This piece carries a screw-on fibre adapter between an instrument port and an FC plug. Datum: its seat on the port's end face; "ahead" is into the port.

- Port bore: 7.5 H8, 2.5 mm deep.
- Inner tube: foot 5.88 mm across, stopping 1.2 mm ahead. Its 4.4 mm tube and key (1.2 mm wide, to 2.85 mm radius, R0.5 roots) continue forwards.
- Sleeve holder: foot 6.021 to 6.030 mm, from 1.8 to 4.3 mm behind; hold it against 50 N.
- Clamp nut: 8.04 mm lip bearing 0.8 mm behind with up to 720 N; its 9.46 mm thread crests pass over from behind.
- Retaining ring: 0.5 mm wire, 8 mm mean diameter, centred 2.83 mm behind.
- FC plug: M8 x 0.75, mouth 8.0 mm behind, 6.1 mm bore to 4.3 mm behind, key slot 2.15 to 2.20 mm, in line with the tube's key within 1.5°.
- Cord: 100 N pull, 50 N sideways.
- 3,000 a year.

Nearly every face is round and several must share one axis, so the body is turned from free-cutting brass C360 and nickel plated, 0.005 mm on each face. All sizes are those after plating. All bores are cut in one chucking.

The collar is 7.49 mm across to slip into the port, and 2.4 mm long, so the flange seats before the collar touches the floor. The flange is 9.3 mm across: it passes the nut's thread and leaves the lip a shoulder on the 8 mm barrel.

Inside, a 5.9 mm socket takes the tube's foot and ends at a 1.2 mm wall. A keyway broached through that wall, with 0.025 mm of play a side, sets the tube's angle. Behind it the bore is reamed 0.010 mm over, so that the nickel brings it to 6 H7, which makes the holder 0.009 to 0.030 mm tight.

The FC slot is milled 2.175 mm wide and 3 mm long, on the keyway's side. The ring's groove is 7.5 mm across and 0.6 mm wide, so the wire sits half sunk.

CAD program (CadQuery, mm):

```python
"""Body. Origin: the middle of its seat."""

from math import sqrt
import cadquery as cq

EDGE = 0.1  # broken edges
SLEEVE_L = 11.4  # stock length
SLEEVE_FLOAT = 0.2  # at each end
PORT_BORE, COLLAR_L = 7.5, 2.4
COLLAR_D = PORT_BORE - 0.01  # slips into the port's H8 bore
FLANGE_D = 9.3
FLANGE_T = 0.8
WALL_T = 1.2  # the collar's front wall, which stops the nose and has its keyway
NOSE_GAP = 0.05  # the seam round the nose's root
KEY_PLAY = 0.025  # a side, in the keyway
SOCKET_D = 5.9  # takes the nose from the FC side
REAMED_D, REAMED_LEAD, REAMED_RUN = 6, 0.2, 0.5  # takes the sleeve holder after it, and runs on past its foot
TUBE_D = 4.4
NOSE_OUT, NOSE_LIP = 3.7, 0.8
KEY_W, KEY_L, KEY_D = 1.2, 1.7, 5.7  # enters the keyway of the instrument's port
KEY_ROOT = 0.5  # the cutter's radius
NOSE_FOOT_L = 3
TIP = COLLAR_L + NOSE_OUT  # from the seat
BUTT = NOSE_FOOT_L + WALL_T - COLLAR_L  # the feet meet so far behind the seat
PLANE = SLEEVE_L / 2 + SLEEVE_FLOAT + NOSE_LIP - TIP  # the optical plane lies so far behind the seat
FC_THREAD = 8
FC_MOUTH, FC_FLOOR, FC_BORE = 7.4, 3.7, 6.1  # the sleeve holder's foot is the floor
FC_SLOT_W, FC_SLOT_L = 2.175, 3  # 2.15 to 2.20, for the plug's wide key
FC_CHAMFER = 0.5
BARREL_END, BARREL_FLOOR = PLANE + FC_MOUTH, PLANE + FC_FLOOR
NUT_BACK = 0.5  # drawn back, it lets the body seat before the thread catches
NUT_REACH = KEY_L  # on the flange, it misses the thread unless the key is in its keyway
LIP_D, LIP_T = 8.04, 1.2
HOOP = 0.7  # chamfer behind the lip, which holds the snap ring down in its groove
LIP_DEPTH = NUT_REACH + FLANGE_T
WIRE = 0.5
GROOVE_W = 0.6
GROOVE_D = FC_THREAD - WIRE
RING_BEHIND = WIRE / sqrt(2) - (LIP_D - FC_THREAD) / 2 - HOOP  # from the lip's back, when the wire lies in its chamfer
RING_Z = NUT_BACK - LIP_DEPTH - LIP_T - RING_BEHIND
GROOVE_Z = RING_Z - WIRE / 2 + GROOVE_W  # the groove's front wall; the ring lies on the other


def section(*points):
    """Half a section through the axis, from (diameter, z) corners."""
    return cq.Workplane("XZ").polyline([(d / 2, z) for d, z in points]).close()


def key_outline(workplane, play=0):
    """The nose's section through its key, grown by play."""
    tube_r, key_r = TUBE_D / 2 + play, KEY_D / 2 + play
    side, root = KEY_W / 2 + play, KEY_ROOT - play
    end_y = -sqrt(key_r**2 - side**2)
    root_x = side + root  # the root fillet's centre
    root_y = -sqrt((tube_r + root) ** 2 - root_x**2)
    k = tube_r / (tube_r + root)
    return (
        workplane.moveTo(side, end_y)
        .lineTo(side, root_y)
        .tangentArcPoint((k * root_x, k * root_y), relative=False)
        .threePointArc((0, tube_r), (-k * root_x, k * root_y))
        .tangentArcPoint((-side, root_y), relative=False)
        .lineTo(-side, end_y)
        .threePointArc((0, -key_r), (side, end_y))
        .close()
    )


body = section(
    (TUBE_D + 2 * NOSE_GAP, COLLAR_L - WALL_T), (TUBE_D + 2 * NOSE_GAP, COLLAR_L),
    (COLLAR_D - 2 * EDGE, COLLAR_L), (COLLAR_D, COLLAR_L - EDGE), (COLLAR_D, 0),
    (FLANGE_D, 0), (FLANGE_D, -FLANGE_T), (FC_THREAD, -FLANGE_T),
    (FC_THREAD, GROOVE_Z), (GROOVE_D, GROOVE_Z),  # snap ring groove
    (GROOVE_D, GROOVE_Z - GROOVE_W), (FC_THREAD, GROOVE_Z - GROOVE_W),
    (FC_THREAD, FC_CHAMFER - BARREL_END), (FC_THREAD - 2 * FC_CHAMFER, -BARREL_END),
    (FC_BORE + 2 * EDGE, -BARREL_END), (FC_BORE, EDGE - BARREL_END),
    (FC_BORE, -BARREL_FLOOR), (REAMED_D, REAMED_LEAD - BARREL_FLOOR), (REAMED_D, REAMED_RUN - BUTT),
    (SOCKET_D, REAMED_RUN - BUTT), (SOCKET_D, COLLAR_L - WALL_T),
).revolve(360, (0, 0, 0), (0, 1, 0))

# FC key slot
slot = cq.Workplane("XY", origin=(0, -FC_THREAD / 2, -BARREL_END)).box(
    FC_SLOT_W, FC_THREAD, FC_SLOT_L, centered=(True, True, False)
)
body = body.cut(slot)

# keyway, which keeps the nose's key in line with that slot
keyway = key_outline(cq.Workplane("XY", origin=(0, 0, COLLAR_L)), KEY_PLAY).extrude(-WALL_T)
body = body.cut(keyway)

result = body
```
